A bottle holder of 13.5 kg needs a fixed footing on a printer's table that also guides its cross slide; 200 are needed a year. Taking the centre of the underside as datum, with x along the bottle, M6 screws enter the table at x ±49, y ±61, and a saddle 126 mm long in x and 84 mm wide in y runs from y -20 to +24 on a 60 degree dovetail, 54 mm wide at its root, which starts 9 mm up and is 9 mm high, so the saddle passes over the table screws. The +y end face, 70 mm out, takes a bearing plate with two M5 screws at x ±22 and two 4 mm dowels at x ±9, all 9 mm up, and an M6 x 12 stop screw at x -17 must stand 3 mm above the dovetail.

The saddle runs over the table screws, so no screw head may stand above the 9 mm flange. The four holes are countersunk to 13.8 mm, and the heads lie below the sliding face.

Flange and dovetail are milled from one C45 block, 126 x 140 mm and 18 mm high. A bolted-on way would need its own screws and alignment, in a place where only 9 mm of height is free.

The stop screw goes in from below. Its 11 mm counterbore is 9 mm deep, which hides the head from the table and leaves 9 mm of M6 thread in the way. The 12 mm screw then stands out 3 mm on top.

The end holes lie at the height where flange and way meet, with metal above and below them. The M5 threads are 11 mm deep. The dowel holes are blind, 6.5 mm deep, and fix the plate's position independently of its screws.

CAD program (FreeCAD, mm):

```python
"""Base."""

import math
import FreeCAD as App
import Part
from FreeCAD import Vector

PITCH = {5: 0.8, 6: 1, 8: 1.25, 10: 1.5}
CORE = {5: 4.2, 6: 5, 8: 6.8, 10: 8.5}
CLEAR = {5: 5.5, 6: 6.6, 8: 9}
COUNTERBORE = {5: 10, 6: 11, 8: 17}  # the last takes a washer
LEAD_IN = 0.3
DOVETAIL_ANGLE = 60
FLANK = 1 / math.tan(math.radians(DOVETAIL_ANGLE))
LAND = 1
BASE_L, BASE_W, FLANGE_T = 126, 140, 9
BOLTS = [(x, y) for x in (-49, 49) for y in (-61, 61)]
COUNTERSINK_D = 13.8  # four ISO 10642 M6 screws into the printer's table lie under the face that the saddle runs on
CROSS_ROOT, CROSS_H = 54, 9
STOP_X = -17
STOP_SINK = 9
PLATE_SCREWS, PLATE_DOWELS = (-22, 22), (-9, 9)  # x of the bearing plate's screws and dowels
PLATE_TAP = 11
DOWEL_D = 4
DOWEL_SEAT = 6.5
NORTH = Vector(0, 1, 0)
ABOVE = Vector(0, 0, 1)
BELOW = Vector(0, 0, -1)


def drilled(point, normal, d, depth):
    return Part.makeCylinder(d / 2, depth, point, normal * -1)


def seat(point, normal, d, depth):
    """A hole with a lead-in."""
    lead_in = Part.makeCone(d / 2 + LEAD_IN, d / 2, LEAD_IN, point, normal * -1)
    return [drilled(point, normal, d, depth), lead_in]


def tapped(point, normal, d, depth):
    """A blind thread, drilled three pitches deeper."""
    return seat(point, normal, d, depth) + [drilled(point, normal, CORE[d], depth + 3 * PITCH[d])]


def both_sides(half):
    return half + [(-u, v) for u, v in reversed(half)]


def way_section(root, height):
    top = root / 2 + (height - LAND) * FLANK
    return both_sides([(root / 2, 0), (top, height - LAND), (top, height)])


base = Part.makeBox(BASE_L, BASE_W, FLANGE_T, Vector(-BASE_L / 2, -BASE_W / 2, 0))
points = [Vector(u, -BASE_W / 2, FLANGE_T + v) for u, v in way_section(CROSS_ROOT, CROSS_H)]
way = Part.Face(Part.makePolygon(points + points[:1])).extrude(Vector(0, BASE_W, 0))
base = base.fuse(way).removeSplitter()

holes = []
for x, y in BOLTS:
    point = Vector(x, y, FLANGE_T)
    holes.append(drilled(point, ABOVE, CLEAR[6], FLANGE_T))
    sink = (COUNTERSINK_D - CLEAR[6]) / 2  # 90 degree countersink
    holes.append(Part.makeCone(COUNTERSINK_D / 2, CLEAR[6] / 2, sink, point, ABOVE * -1))

stop = Vector(STOP_X, 0, 0)
holes.append(drilled(stop, BELOW, COUNTERBORE[6], STOP_SINK))
holes.append(drilled(stop, BELOW, 6, FLANGE_T + CROSS_H))

for x in PLATE_SCREWS:
    holes += tapped(Vector(x, BASE_W / 2, FLANGE_T), NORTH, 5, PLATE_TAP)
for x in PLATE_DOWELS:
    holes += seat(Vector(x, BASE_W / 2, FLANGE_T), NORTH, DOWEL_D, DOWEL_SEAT)

for hole in holes:
    base = base.cut(hole)

result = base.removeSplitter()
Part.show(result)
```
